Behind the front hatch of a battery cart, this wall carries the electrical inlets, and a charging plug pushes on it with 200 N; 60 are needed a year. With y from the middle line and z from the floor, it hangs from the deck's underside at z = 542 between two beams 380 mm apart, and the hatch opening in front is 270 × 274 mm, centred at z = 288. It takes an isolator at (55, 255) and a charging socket at (-60, 200), each with a 57 mm body and two M4 screws 29 mm out both ways, M16 fittings at (-60, 290) and (115, 310), an M30 fuse holder at (-108, 265), a junction box on M4 screws at (±120, 342), a cable tray on M5 screws at (±35, 122), and 22 mm cable bushings at (±128, 492) and (0, 416).

All these devices mount through a flat wall, so the part is one laser-cut S235 plate, 380 mm wide, 437 mm high and 5 mm thick. It fills the gap between the beams and reaches down to z = 105, just far enough to hold the cable tray's end.

The charging plug decides the thickness. If the wall were held only along its top edge, 200 N at a lever of 342 mm would give 200 × 342/(380 × 5²/6) = 43 MPa and a deflection of about 3 mm. The cable tray steadies the lower edge further.

The isolator and socket get 58 mm openings, the M16 fittings 16.2 mm and the fuse holder 30.3 mm. M4 and M5 threads are cut straight into the 5 mm plate, so most devices need no nuts behind it. These threads are made after welding, when the plate no longer moves.

The model, in CadQuery:

```python
"""Front bulkhead, drawn lying flat: X is y from the cart's middle line, Y is the height z above the floor, and Z points to the hatch."""

import cadquery as cq


def pair(x, y=0):
    return [(-x, y), (x, y)]


HEIGHT = 550
DECK_T = 8
STRIP_Y = 260
SKIRT_LOW = 70
BEAM_H = 100
FRAME_TOP = HEIGHT - DECK_T
FRAME_MID = FRAME_TOP - BEAM_H / 2
LONG_BEAM = (140, BEAM_H, 8, 12)
SILL = (40, 20, 3, 4.5)
BAY_Y = STRIP_Y - LONG_BEAM[0] / 2
FLOOR_T = 8
FLOOR_LOW = SKIRT_LOW + SILL[1]
FLOOR_TOP = FLOOR_LOW + FLOOR_T
BULKHEAD_T = 5
BULKHEAD_LOW = {-1: 330, 1: 105}
BEACON_LEAD_Z = 416
BUSHING_HOLE, BUSHING_Y = 22, 128
JUNCTION_Z = 368
JUNCTION_SCREWS = pair(120, -26)
ISOLATOR_AT, CHARGE_AT, PENDANT_AT, CONTROL_FUSE_AT = (55, 255), (-60, 200), (-60, 290), (115, 310)  # behind the front hatch
CHARGE_FUSE_AT = (-108, 265)
CHARGE_FUSE_THREAD = 30
INLET_HOLE, INLET_SCREWS = 58, [(-29, 29), (29, -29)]
CABLE_TRAY_END = pair(35, 24)
M12_HOLE = 16.2


def flat_plate(xs, ys, t, hole_sets=(), r=0):
    """A rectangular plate between the given limits, with (diameter, places) of its holes."""
    plate = (
        cq.Workplane("XY")
        .moveTo(sum(xs) / 2, sum(ys) / 2)
        .rect(xs[1] - xs[0], ys[1] - ys[0])
        .extrude(t)
    )
    if r:
        plate = plate.edges("|Z").fillet(r)
    for d, at in hole_sets:
        plate = plate.pushPoints(at).circle(d / 2).cutThruAll()
    return plate


def around(centre, points):
    return [(centre[0] + x, centre[1] + y) for x, y in points]


BULKHEAD_BUSHINGS = pair(BUSHING_Y, FRAME_MID) + [(0, BEACON_LEAD_Z)]
JUNCTION_TAPS = around((0, JUNCTION_Z), JUNCTION_SCREWS)
CABLE_TRAY_TAPS = around((0, FLOOR_TOP), CABLE_TRAY_END)
INLET_TAPS = around(ISOLATOR_AT, INLET_SCREWS) + around(CHARGE_AT, INLET_SCREWS)

openings = [(BUSHING_HOLE, BULKHEAD_BUSHINGS), (4, JUNCTION_TAPS + INLET_TAPS), (5, CABLE_TRAY_TAPS),
            (INLET_HOLE, [ISOLATOR_AT, CHARGE_AT]), (M12_HOLE, [PENDANT_AT, CONTROL_FUSE_AT]), (CHARGE_FUSE_THREAD + 0.3, [CHARGE_FUSE_AT])]

result = flat_plate((-BAY_Y, BAY_Y), (BULKHEAD_LOW[1], FRAME_TOP), BULKHEAD_T, openings, 5)
```
